Under the rotation bearing of an optical stage, one part pulls the bearing's inner ring up against the platform and also serves as the axle for a clamp ring. Depths run downward from the bearing's lower face.

- Platform hub: M22 × 1 male thread, 0.85 to 10.85 mm deep.
- Bearing: the inner ring's flat face starts at 26 mm diameter. The outer ring starts at 32 mm and must not be touched.
- Clamp ring: brass, 28 mm bore, 37 mm outside, 8 mm tall, underside at 10.35 mm. It must turn freely and be carried from below.
- To lock it, a 4.4 mm brass pad presses inward at 6.35 mm.
- Tightening torque is 15 N m, applied from below.
- The space is 38 mm across, and the bench lies at 15.85 mm.
- Dry lab, light grease, 500 a year.

Two jobs meet here: a nut for the bearing and a true-running axle for the clamp ring. Flange, drum and M22 × 1 thread are therefore turned in one chucking. Stainless 303 cuts cleanly, needs no coating that the pad could wear through, and is harder than the brass that rubs on it.

The drum is 27.95 mm across, 0.05 mm under the clamp ring's bore. That also keeps its end face on the bearing's inner ring, well short of the outer one. It is 10.35 mm long, which sets the clamp ring at its height. The 36 mm flange below carries that ring and clears the surrounding wall by 1 mm.

At 14.85 mm overall, the part stays 1 mm off the bench, so nothing can stick out for a spanner. Two 3 mm holes, 29 mm apart, take a pin spanner instead. At 15 N m each pin pushes with 15,000 / 29 = 517 N, or 57 MPa on its 3 × 3 mm of wall.

CAD program (FreeCAD, mm):

```python
"""Retaining ring.

z = 0 is the flange's underside and z runs up; the bearing's lower face is at z = 14.85.
BASE_H, DRIVE_Z, RING_Z and BEARING_Z are heights above the bench, 1 mm below the flange.
"""

import FreeCAD as App
import Part
from FreeCAD import Vector

LEAD_IN = 0.3
BASE_H = 23.7
BEARING_H = 8
DRUM_D = 28
NIP = 0.15
HUB_THREAD = 22
NUT_D, NUT_FLANGE, NUT_PIN_D, NUT_PIN_R, NUT_PIN_L = 36, 4.5, 3, 14.5, 3
RING_H = 8
DRUM_PLAY = 0.05
DRIVE_Z = 9.5
RING_Z = DRIVE_Z - RING_H / 2
BEARING_Z = BASE_H + NIP - BEARING_H
NUT_H = BEARING_Z - RING_Z + NUT_FLANGE


def turned(outline):
    """A solid of revolution about z from its (diameter, z) corners."""
    points = [Vector(d / 2, 0, z) for d, z in outline]
    profile = Part.Face(Part.makePolygon(points + points[:1]))
    return profile.revolve(Vector(0, 0, 0), Vector(0, 0, 1), 360)


def land(d, z0, z1, first=0, last=0):
    """Corners of one turned diameter from z0 up to z1, with a chamfer at either end."""
    corners = [(d - 2 * first, z0), (d, z0 + first), (d, z1 - last), (d - 2 * last, z1)]
    return list(dict.fromkeys(corners))


NUT_OUTLINE = land(NUT_D, 0, NUT_FLANGE, LEAD_IN, LEAD_IN) + land(DRUM_D - DRUM_PLAY, NUT_FLANGE, NUT_H, 0, LEAD_IN)

# tightened on the bearing's inner ring; the clamp ring rides on its drum and flange
ring = turned([(HUB_THREAD, 0), *NUT_OUTLINE, (HUB_THREAD, NUT_H)])
for x in (-NUT_PIN_R, NUT_PIN_R):  # for a pin spanner
    ring = ring.cut(Part.makeCylinder(NUT_PIN_D / 2, NUT_PIN_L, Vector(x, 0, 0)))

result = ring
Part.show(result)
```
